Inside a benchtop instrument, two insulated 18-gauge mains wires, under 1 N in weight, have to cross from the inlet to the power supply well above the circuit boards. Design the support to which they are tied at x 28 and −58, 1,000 a year. In mm from the instrument's centre plane (x), the earthed rear panel's inner face (y, forward) and the bench (z), the wires leave the inlet, whose body reaches x 74 and z 117, at x 60, y 28 and enter the supply from above at x −90, y 66, z 86; the panel offers two M3 screws from outside at x −88.5 and 82.5, z 119.5. A fan with its seal and screws fills x −75 to −12 as far as y 37, and press nuts 6.3 across sit on the panel at x ±99.5, z 119.

The wires need a path above the boards and round the fan, from one side of the case to the other. A strip of 1.52 mm aluminium 5052-H32, 12 mm wide, is laser-cut and bent into a bridge on two feet. Being metal and screwed to the earthed panel, it leads a fault to earth if a wire's insulation fails.

The bar runs 60 mm in front of the panel. That is 23 mm clear of the fan's screws, and close to the line on which the wires drop to the supply.

The strip stands on edge, so the wires load it across its 12 mm width. There it is (12 / 1.52)² = 62 times as stiff as it would be lying flat.

Both feet point toward −x from their arms. Turned the other way on the same screws, the left arm would meet the press nut at x −99.5, and the right arm the inlet's body. Press nuts in both feet take the screws from outside. Tumbling removes burrs that could cut the wires, and the ties go round the plain strip.

CAD program (CadQuery, mm):

```python
"""Cable bar. Carries the mains wires across, above the boards.

Here the panel's inner face lies at y 5.52, and z 0 is the height of the screws, 119.5 above the bench.
"""

import cadquery as cq

SHEET = 1.52
REAR = 4
PANEL_IN = REAR + SHEET
CLINCH = {2.5: 4.2, 3: 4.2, 4: 5.4}
BAR_SCREWS = [(-88.5, 119.5), (82.5, 119.5)]
BAR_Y = 66
BAR_W = 12

(left, _), (right, _) = BAR_SCREWS
y = PANEL_IN + SHEET / 2
h = SHEET / 2

# corners of the bends, in order along the bar
inside = [
    (left + 10 - h, y + h),
    (left + 10 + h, BAR_Y - h),
    (right + 10 - h, BAR_Y - h),
    (right + 10 - h, y + h),
]
outside = [
    (left + 10 + h, y - h),
    (left + 10 - h, BAR_Y + h),
    (right + 10 + h, BAR_Y + h),
    (right + 10 + h, y - h),
]

bar = (
    cq.Workplane("XY", origin=(0, 0, -BAR_W / 2))
    .polyline([
        (left - 5, y + h),
        inside[0], outside[1], outside[2], outside[3],
        (right - 5, y - h),
        (right - 5, y + h),
        inside[3], inside[2], inside[1], outside[0],
        (left - 5, y - h),
    ])
    .close()
    .extrude(BAR_W)
)

# inside radii are the sheet thickness
for corners, radius in ((inside, SHEET), (outside, 2 * SHEET)):
    for px, py in corners:
        bar = bar.edges(cq.selectors.NearestToPointSelector((px, py, 0))).fillet(radius)

holes = (
    cq.Workplane("XZ", origin=(0, PANEL_IN, 0))
    .pushPoints([(left, 0), (right, 0)])
    .circle(CLINCH[3] / 2)
    .extrude(-SHEET)
)

result = bar.cut(holes)
```
